First number drum of a five-drum distance counter: one turn a metre, ten digits. z in mm runs along its axis from the side of the next drum toward the counter's wall; angles are seen from the far end, with the window at 90°.

- Shaft Ø2. Room: z 0 to 12.2, radius 11; at 270° only 10.4 from z 3.15 to 6.15, where an arm holds the pinions' shaft, 10.7 from z 6.3 to 8.4, beside the drive pinion's collar, and 9.3 from z 11.2 on, beside its shank.
- Drive, at 270°: pinion of 10 teeth, module 0.5, shift +0.4, 12.6 away, z 8.4 to 11.2, four turns to one of the drum.
- Carry pinion, also at 270° and 12.6 away: 8 teeth, module 0.9, shift +0.35, reaching z 1.4; every other tooth reaches z 3. Once a turn, passing zero, it must turn 90°; otherwise it stays locked.
- Reset: with the pinions withdrawn, a finger 1.1 thick at z 11.2 presses in until the centre of its R0.6 nose is 2.6 from the axis, at 29°. This must bring zero to the window from any position.
- Re-meshing may then shift the drum 5.5°, without starting a carry.
- 100,000 a year.

Each job gets its own layer along the axis, so the drum moulds in acetal without undercuts. From z 0.3 come two carry teeth, and from z 2 a locking rim of 9.5 mm radius with one notch between them. The 20 mm digit face is 4.2 mm wide, with ten ticks. Then follow 40 fine teeth and the heart cam.

The heart rises from 1.9 to 7.6 mm on two spirals, so the finger turns it the shorter way home, against friction up to 0.34. Its cleft lies at 29 degrees.

The fine teeth have a pitch of 9 degrees. Twenty coarse teeth, at 18, could shift the drum by up to half a pitch, 9 degrees, when meshing again. The carry ends 6 degrees before zero, just outside the 5.5 allowed.

The drum is hollow to 6.8 mm radius, with a slim hub bored 2.2 mm. A dimple 0.6 deep in the heart's end keeps the gate's stub off the neighbouring wall.

The model, in FreeCAD:

```python
"""Tenths drum. Reads zero as drawn: its two carry teeth have just passed the pinion below.
The tenths drum has fine teeth, so the drive turns it 5.5 degrees at most in finding them again: less than its DWELL."""

import FreeCAD as App
import Part
from FreeCAD import Vector
from math import acos, atan2, cos, degrees, exp, hypot, log, pi, radians, sin, tan

TYRE_R = 79.6
SEAM = 71.6
PLAY = 0.2
GATE_SINK = 0.6  # room for the vestige of a gate, in a face that rubs or seats
AXLE_GEAR, INPUT_GEAR = (24, 0.75, -0.25, 1.35), (12, 0.75, 0.25, 1.5)
TENTHS_GEAR = (40, 0.5, -0.2, 1.35)
CARRY_GEAR, DRUM_GEAR = (8, 0.9, 0.35, 1.5), (20, 0.9, -0.35, 1.15)
PRESSURE, ADDENDUM, BACKLASH, TIP_LAND = radians(20), 0.9, 0.07, 0.08
AXLE_AT = (0, TYRE_R - SEAM)
PINION_AT = (0, AXLE_AT[1] - AXLE_GEAR[1] * (AXLE_GEAR[0] + INPUT_GEAR[0]) / 2)
DRUM_AT = (0, PINION_AT[1] + DRUM_GEAR[1] * (DRUM_GEAR[0] + CARRY_GEAR[0]) / 2)
PITCH = 11.2
DIGITS = 10
DRUM_R = 10
LOCK_R = 9.5
HOLLOW_R = 6.9
CARRY, LOCK, FACE, GEAR, HEART = 0.3, 2, 3.6, 7.8, 9.5  # where each layer of a drum begins
WIDER, DWELL = 0.7, 6  # the tenths drum's gear is so much wider, and its carry ends so many degrees before zero
SHAFT_D = 2
HEART_MIN, HEART_MAX, FINGER_R = 1.9, 7.6, 0.6
PIVOT = (8, PINION_AT[1])
FINGER_L = 15
ORIGIN, Z_AXIS = Vector(0, 0, 0), Vector(0, 0, 1)


def polar(r, angle, about=(0, 0)):
    return about[0] + r * cos(radians(angle)), about[1] + r * sin(radians(angle))


def rise(length, angle=0.5):
    """What a drafted face gains over its length."""
    return length * tan(radians(angle))


SPIRAL = log((2 * HEART_MAX + SHAFT_D + PLAY) / (2 * HEART_MIN + SHAFT_D + PLAY)) / pi  # 0.34, the friction that a heart still turns against
NOTCH = HEART_MIN + FINGER_R * hypot(1, SPIRAL * (1 + (SHAFT_D + PLAY) / 2 / HEART_MIN))
PIVOT_GAP, PIVOT_AIM = hypot(PIVOT[0], DRUM_AT[1] - PIVOT[1]), degrees(atan2(DRUM_AT[1] - PIVOT[1], -PIVOT[0]))
FINGER_AIM = PIVOT_AIM - degrees(acos((PIVOT_GAP**2 + FINGER_L**2 - NOTCH**2) / (2 * PIVOT_GAP * FINGER_L)))
FINGER_END = polar(FINGER_L, FINGER_AIM, (PIVOT[0], PIVOT[1] - DRUM_AT[1]))
CLEFT = degrees(atan2(FINGER_END[1], FINGER_END[0]))
HEART_GATE = polar(-HEART_MAX / 2, CLEFT)


def post(x, y, d, root, tip, angle=0.5):
    """A drafted boss or core pin, d across at its tip."""
    length = abs(tip - root)
    return Part.makeCone(d / 2 + rise(length, angle), d / 2, length, Vector(x, y, root), Vector(0, 0, tip - root))


def gate_well(at, z, d):
    """The dimple round a pin gate in the face at z, d across at its floor."""
    return post(*at, d, z, z - GATE_SINK, 15)


def spaced(count, first):
    return [first + 360 * k / count for k in range(count)]


def gear(size, first, z, width, keep=slice(None)):
    """Involute teeth, the first at that angle. Each ends in a point, so that it finds a gap when the pinions swing back."""
    teeth, module, shift, depth = size
    root, top = (module * (teeth / 2 + shift + height) for height in (-depth, ADDENDUM))
    base, involute = module * teeth / 2 * cos(PRESSURE), lambda a: tan(a) - a
    half = lambda r: degrees((pi / 2 + 2 * shift * tan(PRESSURE) - BACKLASH / module) / teeth + involute(PRESSURE) - involute(acos(base / r)))
    middle = (base + top) / 2
    point = sum(polar(top, half(top))) - TIP_LAND / 2
    foot = lambda side: Vector(*polar(root - 0.1, side * half(base)), z)
    flank = lambda side: [Vector(*polar(r, side * half(r)), z) for r in (base, middle, top)]
    left, right = flank(1), flank(-1)
    outline = Part.Wire([
        Part.makePolygon([right[0], foot(-1), Vector(root - 0.3, 0, z), foot(1), left[0]]),
        Part.Arc(*left).toShape(),
        Part.makePolygon([left[2], Vector(point, TIP_LAND / 2, z), Vector(point, -TIP_LAND / 2, z), right[2]]),
        Part.Arc(*right[::-1]).toShape(),
    ])
    tooth = Part.Face(outline).extrude(Vector(0, 0, width))
    body = Part.makeCylinder(root, width, Vector(0, 0, z))
    return body.multiFuse([tooth.rotated(ORIGIN, Z_AXIS, a) for a in spaced(teeth, first)[keep]]).removeSplitter()


def heart(z, width):
    """Two spirals that rise from the cleft to the point. Hearts and shafts are greased when they are put in."""
    hole = (SHAFT_D + PLAY) / 2
    spiral = lambda side: [Vector(*polar((HEART_MIN + hole) * exp(SPIRAL * radians(a)) - hole, CLEFT + side * a), z) for a in range(0, 181, 10)]
    edges = []
    for points in (spiral(1), spiral(-1)[::-1]):
        curve = Part.BSplineCurve()
        curve.interpolate(points)
        edges.append(curve.toShape())
    return Part.Face(Part.Wire(edges)).extrude(Vector(0, 0, width))


step = 360 / DRUM_GEAR[0]
carry = 270 - 1.5 * step - DWELL

carry_teeth = gear(DRUM_GEAR, carry, CARRY, FACE - CARRY, slice(2)).common(
    Part.makeCylinder(LOCK_R, FACE - CARRY, Vector(0, 0, CARRY))
)
# the lock is open between the two carry teeth
lock = Part.makeCylinder(LOCK_R, FACE - LOCK, Vector(0, 0, LOCK), Z_AXIS, 360 - step).rotated(ORIGIN, Z_AXIS, carry + step)
# ticks at the edge, the one for zero wider; the printed numbers beside them are left off
tick = Part.makeBox(0.6, 0.6, 0.8, Vector(DRUM_R - 0.3, -0.3, FACE))
ticks = [tick.rotated(ORIGIN, Z_AXIS, a) for a in spaced(DIGITS, 90)]
zero_tick = Part.makeBox(1.4, 0.6, 0.8, Vector(-0.7, DRUM_R - 0.3, FACE))

result = carry_teeth.fuse(lock).removeSplitter()
result = result.fuse(post(0, 0, 2 * DRUM_R - 0.1, GEAR, FACE))
for mark in ticks + [zero_tick]:
    result = result.cut(mark)
result = result.fuse(gear(TENTHS_GEAR, 270, GEAR, HEART + WIDER - GEAR))
result = result.fuse(heart(HEART + WIDER, PITCH - HEART))
result = result.cut(post(0, 0, 2 * HOLLOW_R - 0.2, 0, GEAR + WIDER))
result = result.fuse(post(0, 0, SHAFT_D + 2.2, HEART + WIDER, 0))
result = result.cut(gate_well(HEART_GATE, PITCH + WIDER, 3))  # its heart runs beside the counter's wall
result = result.cut(Part.makeCylinder((SHAFT_D + PLAY) / 2, PITCH + WIDER))
result = result.removeSplitter()

Part.show(result)
```
